Design the lower housing of a hand-cranked yarn winder. It rests on a table, carries the works and passes the clamp's force to the table. Origin on the table top, z up, table edge at x = 40.

- Post: 6 mm steel, vertical at (-18, 10), collar underside at z = 53.5, 18 mm of foot below it. Sideways moment there 2.6 N m.
- Crank: 6 mm, along y = 10, z = 33.5, leaving at x = 62. Its gear is 55.4 mm across; gear and hub fill x = -12.1 to 4.4.
- Clamp hook: 11.8 mm wide about y = 0, x = 27 to 52.5, sliding vertically; 450 N. The clamp's knob presses on the cover with the same force, at x = 33.5, y = 0.
- Cover: bears at z = 33.5; its skirt's inside is 120.5 × 82.5 mm at z = 24.5. The skirt is notched from its rim at z = 23 upward: 10.4 mm wide under the crank, to z = 33.5, and at least 13.4 mm wide round the guide's block. Bosses for 2.9 mm screws at (-13, -26), (-46, 27), (32, -12.5), (32, 19.5).
- Yarn guide's block: its lugs rest at z = 34.5 and its body hangs to z = 26.7; screws at (-48, -34.1) and (-37, -16.5). Its 2.5 mm wire runs at z = 38.5 in a channel 2.7 mm wide, open below; the wire's tail must stop at x = -45, y = -26.5.

100,000 a year; no side cores.

The base must hold post and crank in line and stand between clamp and table. I mould it in ABS round the post, which saves a joint and fixes the post's position in the tool.

An 11 mm pillar grips the 18 mm foot. Thin sloping ribs tie it to three walls, because the post's sideways moment would otherwise rock it. The crank lies in two open cradles, a saddle at x = 4.6 and a tongue at the outer wall, so it drops in from above. The saddle's face also stops the gear's hub, with 0.2 mm of play.

The hook gets a walled well, 12.5 mm wide at the table, which leaves 0.35 mm a side. A 3 mm rib on either side of the well takes the cover's load down to the floor.

Two lugs hang 5.5 mm over the table's edge and locate it. A 1.5 mm blade under the guide wire ends where the tail must stop. The screw pockets and the pillar's lower bore open downward; the well runs right through and widens upward, so its core draws upward. The mould needs no side core.

The part in FreeCAD (millimetres):

```python
"""Base."""

import FreeCAD as App
import Part
from FreeCAD import Vector
from math import cos, radians, tan

WALL = 2
RIB = 1.5
DRAFT = 0.6
ROD = 6  # crank and post
BORE = ROD + 0.2
END_PLAY = 0.2
SKIRT_Z = 23
EAVES = (41, -62, 62, -43, 43, 17, 17)
POST_X, POST_Y = -18, 10  # post and crank lie off the middle, so that the crank passes the clamp
SEAT_Z = 33.5  # the crank's axis, and the plane in which cover and base bear on each other
FLOOR, BRIM = (0, -34, 38.5, -34.5, 34.5, 7, 10), (24.5, -59.5, 49, -40.5, 40.5, 14.5, 10)
RIM_Z, FLOOR_R = BRIM[0] + WALL, 3
LUG_Y, LUG_T, LUG_R, LUG_TIP, LUG_LEAN = 25, 3, 3, (43, -2.5), 26
SCREWS = [(-13, -26), (-46, 27), (32, -12.5), (32, 19.5)]
SCREW_D = 2.9
SCREW_Z = 31
PILOT = 2.4
BOSS_D = 6
POCKET_D = 6.5
PILLAR_D, PILLAR_Z, STAY_T, STAY_R, STAY_Z = 11, 53.5, 1.2, 75, 50
SADDLE_T, SADDLE_W, CAP_W, TONGUE_T = 3, 20, 10, 3.5  # the crank's two bearings
DRIVE_MODULE = 1.25
Z_ROTOR = 12
ROTOR_SHIFT = 0.3
CROWN_HUB_L = 13
CROWN_X = POST_X + DRIVE_MODULE * (Z_ROTOR / 2 + ROTOR_SHIFT + 1.25)  # the roots of its teeth
SADDLE_X = CROWN_X + CROWN_HUB_L + END_PLAY
POST_DEPTH = 18
KNOB_X = 33.5
BULKHEAD_T = 3
HOOK_W = 12
HOOK_T = 7
HOOK_R = 5
HOOK_TAB = 6.5
HOOK_BACK = LUG_TIP[0] - LUG_R + 0.5 + HOOK_R + HOOK_T - KNOB_X  # the jaw is flat to beyond the table's edge, which the lugs set
HOOK_PLAY = 0.25
GUIDE_Y, GUIDE_Z, ELBOW_X = -26.5, 38.5, -89.5
WIRE = 2.5
TAIL_X = -24
PULL_OUT = 21
WAY = WIRE / 2 + 0.1
NOSE_X = -52.5
BLOCK_NOSE = 4
BLOCK_SCREWS = [(-24, -7.6), (-13, 10)]
LUG_Z = GUIDE_Z - BLOCK_NOSE


def outline(z, x0, x1, y0, y1, left, right, inset=0):
    x0, x1, y0, y1 = x0 + inset, x1 - inset, y0 + inset, y1 - inset
    left, right = left - inset, right - inset
    corners = [
        (x0 + left, y0 + left, left, 180),
        (x1 - right, y0 + right, right, 270),
        (x1 - right, y1 - right, right, 0),
        (x0 + left, y1 - left, left, 90),
    ]
    arcs = [Part.makeCircle(r, Vector(x, y, z), Vector(0, 0, 1), a, a + 90) for x, y, r, a in corners]
    edges = []
    for arc, following in zip(arcs, arcs[1:] + arcs[:1]):
        edges += [arc, Part.makeLine(arc.Vertexes[-1].Point, following.Vertexes[0].Point)]
    return Part.Wire(edges)


def prism(x0, x1, y0, y1, z0, z1, taper=DRAFT):
    """A drafted block that has the given sizes at z0; a negative taper widens it toward z1."""
    inset = abs(z1 - z0) * tan(radians(taper))
    rows = []
    for z, d in ((z0, 0), (z1, inset)):
        points = [
            Vector(x0 + d, y0 + d, z),
            Vector(x1 - d, y0 + d, z),
            Vector(x1 - d, y1 - d, z),
            Vector(x0 + d, y1 - d, z),
        ]
        rows.append(Part.makePolygon(points + points[:1]))
    return Part.makeLoft(rows, True)


def peg(x, y, d, z0, z1, taper=DRAFT):
    """A drafted round boss or core that is d across at z0 and widens toward z1."""
    return Part.makeCone(
        d / 2,
        d / 2 + abs(z1 - z0) * tan(radians(taper)),
        abs(z1 - z0),
        Vector(x, y, z0),
        Vector(0, 0, 1 if z1 > z0 else -1),
    )


def skirt(z0, z1, inset):
    """The cover's drafted outline, from z0 up to z1."""
    rows = [outline(z, *EAVES[1:], inset - (EAVES[0] - z) * tan(radians(1))) for z in (z0, z1)]
    return Part.makeLoft(rows, True)


def well(z, grow=0, taper=DRAFT):
    """The shaft in which the hook slides, from the seat plane to z. It is narrowest at the table, where the hook's back leans on it."""
    gap = HOOK_PLAY + SEAT_Z * tan(radians(DRAFT)) + grow
    return prism(KNOB_X - HOOK_TAB - gap, KNOB_X + HOOK_BACK + gap, -HOOK_W / 2 - gap, HOOK_W / 2 + gap, SEAT_Z, z, taper)


def crank_way(z):
    """Room for the crank past the side of the well, from the seat plane to z."""
    return prism(KNOB_X - 15, KNOB_X + HOOK_BACK + 5, HOOK_W / 2, 2 * POST_Y - HOOK_W / 2, SEAT_Z, z, 3)


def bulkhead(z):
    """The rib under the knob, from screw to screw across the well and the crank, that carries the clamp's load."""
    (x, y0), (_, y1) = SCREWS[2:]
    return prism(x - BULKHEAD_T / 2, x + BULKHEAD_T / 2, y0, y1, SEAT_Z, z, -DRAFT)


def tub(inset=0):
    """The base's tub as a solid, or what lies so far inside its skin."""
    rows = []
    for z in (inset, BRIM[0] + inset):
        _, x0, *sizes = (a + (b - a) * z / BRIM[0] for a, b in zip(FLOOR, BRIM))
        rows.append(outline(z, x0 + inset / 2, *sizes, inset))
    solid = Part.makeLoft(rows, True)
    return solid.makeFillet(FLOOR_R - inset, [e for e in solid.Edges if e.CenterOfMass.z < inset + 0.01])


tip_x, tip_z = LUG_TIP

# sloping ribs from the pillar to three walls
stays = (
    prism(POST_X - STAY_T / 2, POST_X + STAY_T / 2, *EAVES[3:5], STAY_Z, 0, -DRAFT)
    .fuse(prism(EAVES[1], POST_X, POST_Y - STAY_T / 2, POST_Y + STAY_T / 2, STAY_Z, 0, -DRAFT))
    .common(Part.makeCone(STAY_R, ROD / 2, STAY_Z, Vector(POST_X, POST_Y, 0)))
)

inside = bulkhead(0).fuse(well(0, WALL, -DRAFT))
for x, y in SCREWS:
    inside = inside.fuse(peg(x, y, POCKET_D + 2 * RIB, SEAT_Z, 0))
for x, y in BLOCK_SCREWS:
    inside = inside.fuse(peg(TAIL_X + x, GUIDE_Y + y, BOSS_D, LUG_Z, 0))
# pillar of the post, saddle of the crank with its ribs
inside = (
    inside.fuse(peg(POST_X, POST_Y, PILLAR_D, PILLAR_Z, 0))
    .fuse(stays)
    .fuse(prism(SADDLE_X + 1, SADDLE_X + 1 + STAY_T, *EAVES[3:5], BRIM[0] - 1, 0, -DRAFT))
    .fuse(prism(SADDLE_X, SADDLE_X + SADDLE_T, POST_Y - SADDLE_W / 2, POST_Y + SADDLE_W / 2, SEAT_Z + 2, 0, -DRAFT))
    .fuse(prism(SADDLE_X + 1, KNOB_X - HOOK_TAB - 1, POST_Y - 6, POST_Y - 6 + RIB, SEAT_Z - 5, 0, -DRAFT))
    .common(tub(WALL / 2).fuse(skirt(BRIM[0], PILLAR_Z, WALL + 1)))
)

# stands in the guide block's channel: the wire lies on it, and its tail stops at its end
blade = prism(TAIL_X + NOSE_X + 6, TAIL_X - PULL_OUT - WIRE / 2 - 0.1, GUIDE_Y - RIB / 2, GUIDE_Y + RIB / 2, GUIDE_Z - WAY, 0, -DRAFT)
top = max(blade.Faces, key=lambda f: f.CenterOfMass.z)
blade = blade.makeChamfer(2, [max(top.Edges, key=lambda e: e.CenterOfMass.x)])
blade = blade.common(tub(WALL / 2).fuse(prism(ELBOW_X, 0, *EAVES[3:5], RIM_Z - WALL / 2, GUIDE_Z)))

reach = (BRIM[0] - tip_z) * tan(radians(LUG_LEAN)) + LUG_R / cos(radians(LUG_LEAN))
low = tip_z - LUG_R
points = [
    Vector(tip_x - LUG_R, LUG_T, low),
    Vector(tip_x + reach - (BRIM[0] - low) * tan(radians(LUG_LEAN)), LUG_T, low),
    Vector(tip_x + reach, LUG_T, BRIM[0]),
    Vector(tip_x - LUG_R - 0.5, LUG_T, BRIM[0]),
]
lug = Part.Face(Part.makePolygon(points + points[:1])).extrude(Vector(0, -2 * LUG_T, 0))
lug = lug.makeFillet(
    LUG_R - 0.5,
    [e for e in lug.Edges if e.CenterOfMass.z < low + 0.01 and e.BoundBox.YLength > LUG_T],
)
lug = lug.common(prism(0, EAVES[2], -LUG_T / 2, LUG_T / 2, low, BRIM[0], -DRAFT))

base = (
    tub()
    .fuse(skirt(BRIM[0], RIM_Z, WALL + 0.15))
    .fuse(well(0, WALL))
    .fuse(lug.translated(Vector(0, -LUG_Y, 0)))
    .fuse(lug.translated(Vector(0, LUG_Y, 0)))
    .cut(tub(WALL))
    .fuse(inside)
    .fuse(blade)
    .fuse(prism(EAVES[2] - TONGUE_T, EAVES[2], POST_Y - CAP_W / 2, POST_Y + CAP_W / 2, SEAT_Z - 0.1, SKIRT_Z, -DRAFT))  # the crank's outer bearing
    .removeSplitter()
    .cut(well(0))
    .cut(crank_way(SEAT_Z - 4))
)
for x, y in BLOCK_SCREWS:
    for end in (0, LUG_Z):
        base = base.cut(peg(TAIL_X + x, GUIDE_Y + y, PILOT - 0.2, BRIM[0], end))
for x, y in SCREWS:
    base = base.cut(peg(x, y, POCKET_D, SCREW_Z, 0))
    base = base.cut(Part.makeCylinder((SCREW_D + 0.6) / 2, SEAT_Z - SCREW_Z, Vector(x, y, SCREW_Z)))
base = base.cut(
    Part.makeCylinder(ROD / 2, POST_DEPTH, Vector(POST_X, POST_Y, PILLAR_Z - POST_DEPTH))  # moulded round the post
).cut(peg(POST_X, POST_Y, BORE, PILLAR_Z - POST_DEPTH, 0))

# the crank's bed, open at the top
x = SADDLE_X - 1
start, end = Vector(x, POST_Y - BORE / 2, SEAT_Z), Vector(x, POST_Y + BORE / 2, SEAT_Z)
rise = Vector(0, 0, ROD)
bed = Part.Wire(
    [
        Part.Arc(start, Vector(x, POST_Y, SEAT_Z - BORE / 2), end).toShape(),
        Part.makeLine(end, end + rise),
        Part.makeLine(end + rise, start + rise),
        Part.makeLine(start + rise, start),
    ]
)
base = base.cut(Part.Face(bed).extrude(Vector(EAVES[2], 0, 0)))

result = base.removeSplitter()
Part.show(result)
```
